A track frame on our crawler is a channel open at the bottom: two 8 mm steel walls under an 8 mm top plate. A track tensioner lies lengthwise inside. The walls need a tie where the tensioner passes, and that tie is your part.

Measure from the tensioner's axis. The walls' inner faces are 36 mm to either side, and the top plate's underside is 60 mm above. The tensioner's spring cage is 54 mm in diameter. It is pushed in along its axis after the frame is welded, and must not rub.

When the machine turns on the spot, the ground drags the track sideways with up to 4 kN. This tie shares that with other webs and the roller axles. Wet grit gets everywhere. Quantity: 300 a year.

A flat plate across the channel ties both walls and the top at once, so no bend or machining is needed. It is laser-cut from S355, 8 mm thick like the plates that it is welded to.

It measures 72 x 60 mm and fills the space from the tensioner's axis up to the top plate. Three straight edges meet steel and can be welded. The lower edge has a half-round notch of 28 mm radius, which leaves 1 mm round the 54 mm cage as it slides in. Above the notch 32 mm of plate remains. Beside it the legs narrow to 8 mm at their ends, where they run down the walls.

The model, in FreeCAD:

```python
"""Frame arch. It ties the walls over the tensioner. Drawn flat: the origin is on the tensioner's axis, x points up to the top plate and y across the channel."""

import FreeCAD as App
import Part
from FreeCAD import Vector

WHEEL_Z = 212
FRAME_IN = 36
FRAME_T = 8
FRAME_TOP = 280
SPRING_D = 54

plate = Part.makeBox(FRAME_TOP - FRAME_T - WHEEL_Z, 2 * FRAME_IN, FRAME_T, Vector(0, -FRAME_IN, 0))
bore = Part.makeCylinder((SPRING_D + 2) / 2, FRAME_T + 2, Vector(0, 0, -1))

result = plate.cut(bore).removeSplitter()
Part.show(result)
```
